A concrete mixer stands at one end on two wheels. This part carries the load from a central head down to the axle, one part on each side.

Heights count from the ground, distances from the mixer's centre plane.
- Head: a vertical steel face, 3 mm thick, 23.4 mm out; its flat is 60 mm wide and runs from 382 to 436 mm high.
- Axle: a level steel tube, 25 mm across, centred 102 mm high and running outward below the middle of that face. It is free as far as 315 mm out, where a wheel collar begins.
- Wheel load: 550 N upward on each side at rest, 344 mm out, double that over a kerb. The axle ties the two sides together.
- Wet concrete, gravel and knocks from shovels.
- 40,000 a year.

The part is a strut in compression. I stand its foot 293 mm out on the axle, which leaves about 20 mm for welding beside the collar and makes it lean 40° from upright. Over a kerb it carries 1,100/cos 40° = 1,440 N. Its smallest section has about 140 mm², so compression gives only 10 MPa. Bending matters more: the wheel stands 51 mm outside the foot, which makes 56 Nm. Axle and strut share it; if the strut took it all, its foot would see about 120 MPa.

I press it as a channel from 2 mm DC01, since 40,000 a year pay for a die. It tapers from 58 mm wide, which fills the head's flat, to 30 mm at the axle. There its sides stand 26 mm apart and lap the tube by almost 10 mm, so the strut locates itself for welding. The sides are 32 mm deep at the top and 22 mm at the bottom. A bead 2.5 mm deep runs down the broad back and stiffens it. The head end is cut upright, to lie flat on its face. Powder coat follows welding.

The model, in CadQuery:

```python
"""Trestle strut. The origin lies on the head's face, 436 above the ground and 23.4 out from the mixer's centre plane; y runs down the strut, 40 degrees from upright."""

from math import cos, radians, tan
import cadquery as cq

POST = 40
HEAD_KNEE = 436
SPLAY, STRUT_T, STRUT_W, STRUT_D = 40, 2, (58, 30), (32, 22)  # widths and depths: at the head, at the axle
BEAD_R, BEAD_DEPTH, BEAD_ENDS = 4, 2.5, (24, 380)
AXLE_D = 25
WHEEL_D = 204
STRUT_L = (HEAD_KNEE - WHEEL_D / 2 - AXLE_D / 2) / cos(radians(SPLAY))


def strut_form(inset):
    """The body that a strut's outside (inset 0) or inside (inset STRUT_T) wraps: y runs down the strut, z out of its back."""
    half = lambda y: (STRUT_W[0] + (STRUT_W[1] - STRUT_W[0]) * y / STRUT_L) / 2 - inset
    start, end = -POST / 2, STRUT_L + POST / 2
    form = (
        cq.Workplane("XY", origin=(0, 0, -inset))
        .polyline([(-half(start), start), (half(start), start), (half(end), end), (-half(end), end)])
        .close()
        .extrude(inset - 2 * STRUT_D[0])
        .faces(">Z")
        .edges("not |X")
        .fillet(2 * STRUT_T - inset)
    )
    r, rise = BEAD_R + inset, BEAD_R - BEAD_DEPTH
    diag = r * cos(radians(45))
    bead = (
        cq.Workplane("XY", origin=(0, 0, rise))
        .moveTo(0, BEAD_ENDS[0] - r)
        .threePointArc((diag, BEAD_ENDS[0] - diag), (r, BEAD_ENDS[0]))
        .lineTo(r, BEAD_ENDS[1])
        .threePointArc((diag, BEAD_ENDS[1] + diag), (0, BEAD_ENDS[1] + r))
        .close()
        .revolve(360, (0, 0, 0), (0, 1, 0))
    )
    return form.cut(bead)  # stiffening bead


slope, back, lap = tan(radians(SPLAY)), 2 * STRUT_T, AXLE_D / 2
# upright at the head; the back stands on the axle, and the sides lap it
side = (
    cq.Workplane("YZ")
    .polyline([
        (-1 / slope, 1), (STRUT_D[0] / slope, -STRUT_D[0]), (STRUT_L + lap - STRUT_D[1] * slope, -STRUT_D[1]),
        (STRUT_L + lap - back * slope, -back), (STRUT_L - back * slope, -back), (STRUT_L + slope, 1),
    ])
    .close()
    .extrude(STRUT_W[0], both=True)
)

result = strut_form(0).cut(strut_form(STRUT_T)).intersect(side)
```
